At the foot of each leg of a hollow kettle handle, a piece must close the leg and carry the pivot. Heights are from the pivot axis.

The leg is copper and its mouth is 12.5 mm up. The mouth is a slot with round ends, 13.4 by 2.7 mm inside and 15 by 4.3 mm outside, and it stays straight for 8 mm. The pivot's tail is 4 mm thick and is spread over the inner face of this piece. On the outer face sit the pivot's 7.8 mm shoulder and a spring washer of 14 mm outside diameter, pressing with 20 N.

A 1.2 mm safety wire runs through the pivot and back through this piece. It must clear a fixed bracket, 2.5 mm thick, which stands 0.7 mm off the outer face and is rounded at 9 mm about the axis. The pull is 60 N along the leg. Two go into every kettle: 3,000 a year.

Flat copper plate of 2.5 mm suits both jobs: it slides into the slot with 0.1 mm on each face for silver brazing, and it gives the washer a flat seat. It is laser cut and drilled.

The lower end is rounded at 7.5 mm radius, so its 15 mm width backs the whole washer and matches the leg. The pivot hole is 4.1 mm. Beside it the plate keeps 10.9 × 2.5 = 27 mm², so the pull alone is only about 2 MPa. But the bracket's middle lies 3.2 mm to one side of the plate's, so the pull also bends the plate with up to 60 × 3.2 = 192 N·mm. Over 10.9 × 2.5² / 6 = 11.4 mm³ that adds 17 MPa. The 19 MPa in all is still well below the 50 MPa or so at which copper softened by brazing yields.

Above, the plate narrows to a tang 11.3 mm wide and 8 mm long, whose square corners must fit the slot's round ends. At 11.7 mm wide they would have only 0.01 mm to spare at each side, less than laser cutting holds, and many would bind. At 11.3 mm they have 0.21 mm, so the tang slides in without filing. The shoulders beside it seat on the leg's mouth and set the depth.

The wire's hole is 1.5 mm, 11 mm up. Drawn tight against its lower edge, the wire passes 1.2 mm above the bracket's top.

The model, in FreeCAD:

```python
"""Handle end, lying flat: the pivot axis is Z, and heights run along Y."""

import FreeCAD as App
import Part
from FreeCAD import Vector

SHEET = 0.8  # the leg's wall
PLATE = 2.5  # this piece
BRAZE_GAP = 0.1
RIVET_PLAY = 0.1
TAIL_D = 4
END_W, TANG_L = 15, 8
LEG_Z = 12.5
LEG_T = PLATE + 2 * (BRAZE_GAP + SHEET)
TANG_W = END_W - LEG_T + 0.6  # its corners clear the slot's round ends by 0.2, and the shoulders beside it seat on the leg and cover the mouth
TIE_HOLE = 1.5
TIE_Z = 11

bottom = -PLATE / 2

arc = Part.Arc(
    Vector(-END_W / 2, 0, bottom),
    Vector(0, -END_W / 2, bottom),
    Vector(END_W / 2, 0, bottom),
).toShape()
sides = Part.makePolygon([
    Vector(END_W / 2, 0, bottom),
    Vector(END_W / 2, LEG_Z, bottom),
    Vector(TANG_W / 2, LEG_Z, bottom),
    Vector(TANG_W / 2, LEG_Z + TANG_L, bottom),
    Vector(-TANG_W / 2, LEG_Z + TANG_L, bottom),
    Vector(-TANG_W / 2, LEG_Z, bottom),
    Vector(-END_W / 2, LEG_Z, bottom),
    Vector(-END_W / 2, 0, bottom),
])
outline = Part.Wire([arc] + sides.Edges)
plate = Part.Face(outline).extrude(Vector(0, 0, PLATE))

rivet_hole = Part.makeCylinder((TAIL_D + RIVET_PLAY) / 2, PLATE, Vector(0, 0, bottom))
tie_hole = Part.makeCylinder(TIE_HOLE / 2, PLATE, Vector(0, TIE_Z, bottom))

result = plate.cut(rivet_hole).cut(tie_hole)
Part.show(result)
```
